A grinder's wheelhead and column, about 110 kg together, stand on a turning steel screw. The fixed nut under that load is to be designed. Its seat is the top of an upright steel tube, which is the datum.

- Tube: 46 mm outside, with an M34x1.5 internal thread 40 mm deep.
- The column's 48 mm bore slides down past the tube and everything on it.
- Screw: Tr20x4, up to 70 rpm, both directions. The weight always presses downward.
- The load must not sink when the power fails; there is no brake.
- Oil reaches the nut only by running down the screw from above.
- With the column in place, only the nut's top face can be reached.
- 200 a year.

The weight presses the nut onto its tube, so I give it a 44 mm flange that rests on the tube's top. The M34x1.5 thread below only holds it in place. Raising the load drags the nut round the way that unscrews it, with about 1.7 Nm at a coefficient of 0.1. Friction under the flange resists with only about 2.1 Nm, and with less once oil gets in there. So two turns of the M34 thread get low-strength thread locker, which a pin spanner can still break loose. The flange stays inside the column's 48 mm bore.

The working thread is 46 mm long, or 11.5 turns. With 2 mm of flank depth on an 18 mm mean diameter it offers 1,300 mm², so 1,100 N gives 0.85 N/mm². That keeps wear low in CuSn12, which runs well on a steel screw. The screw's lead angle is 4°, below the friction angle of 5.7° at a coefficient of 0.1, so the load should hold itself; vibration still has to be tested.

A cup 27 mm wide and 4 mm deep in the top catches the oil that comes down the screw. Two 5 mm holes beside it take a pin spanner, which reaches the nut down the column's bore. All of it is turned from bar, except those holes.

The model, in OpenSCAD:

```openscad
// Lift nut.

$fn = 96;
eps = 0.01;

SIDES = [-1, 1];
NUT_THREAD = [34, 1.5];
NUT_CUP = [27, 10];
lead = 1;

// The diameter of a thread's relief groove.
function neck(d, pitch) = round((d - 1.5 * pitch) * 10) / 10;

// A section of [diameter, z] turned about z.
module spun(corners) {
    rotate_extrude()
        polygon([for (c = corners) [c[0] / 2, c[1]]]);
}

module nut() {
    thread_d = NUT_THREAD[0];
    neck_d = neck(thread_d, NUT_THREAD[1]);

    difference() {
        spun([
            [0, -36],
            [thread_d - 2 * lead, -36],
            [thread_d, -36 + lead],
            [thread_d, -3],
            [neck_d, -3],
            [neck_d, 0],
            [44, 0],
            [44, 14 - lead],
            [44 - 2 * lead, 14],
            [0, 14]
        ]);

        spun([
            [0, -36 - eps],
            [20, -36 - eps],
            [20, NUT_CUP[1]],
            [NUT_CUP[0], NUT_CUP[1]],
            [NUT_CUP[0], 14 + eps],
            [0, 14 + eps]
        ]);

        for (s = SIDES)
            translate([s * 17, 0, 14 - 6])
                cylinder(d = 5, h = 6 + eps);  // for a pin spanner
    }
}

nut();
```
